Please design the spacer that holds the robot's flat frame plates apart. There are two storeys with four spacers in each, and both have the same clear height of 112 mm between plate faces. I want one part for all eight places, 480 a year.

The lower storey lies between 5 mm steel and 4 mm aluminium, the upper between 4 mm and 6 mm aluminium. Every plate has a 6.6 mm hole on the spacer's axis for an M6 screw 16 mm long, so a screw reaches 10 to 12 mm past the plate's face. The worst load is a full tray loaded at its end: about 150 N along the spacer, pushing or pulling. Braking adds some 10 N sideways. The fitter must be able to stop the spacer from turning while the screw is tightened.

At 150 N strength decides nothing; the thread and the spanner do. I take 13 mm hexagon bar in 6061 aluminium. A standard spanner holds it, and 3.5 mm of metal is left between the M6 thread and each flat. The section beside the thread is about 118 mm², so 150 N gives 1.3 MPa.

The bar is sawn, then faced to 112 mm at both ends. Facing matters more than the section does: four unequal spacers would twist the plate on top of them.

Each end has an M6 thread 14 mm deep in a hole drilled to 16. The longest reach is 12 mm, so no screw bottoms before it clamps. Both ends are alike, and the part can't be fitted the wrong way up.

The part in CadQuery (millimetres):

```python
"""Frame post."""

import math

import cadquery as cq

POST_L = 112
POST_AF = 13
TAP_DEPTH = 16


def turned_part(profile):
    """A solid of revolution about z from (radius, z) corners."""
    return cq.Workplane("XZ").polyline(profile).close().revolve(360, (0, 0, 0), (0, 1, 0))


def tapped_end(r, z, way, depth=TAP_DEPTH):
    """The profile of a tapped hole in an end face at z, from the axis outward."""
    return [(0, z + way * (depth + 1.5)), (r - 0.5, z + way * depth), (r - 0.5, z + way * (depth - 2)), (r, z + way * (depth - 2)), (r, z)]


part = cq.Workplane("XY").polygon(6, POST_AF / math.cos(math.radians(30))).extrude(POST_L)
for z, way in ((0, 1), (POST_L, -1)):
    part = part.cut(turned_part([*tapped_end(3, z, way), (0, z)]))

result = part
```
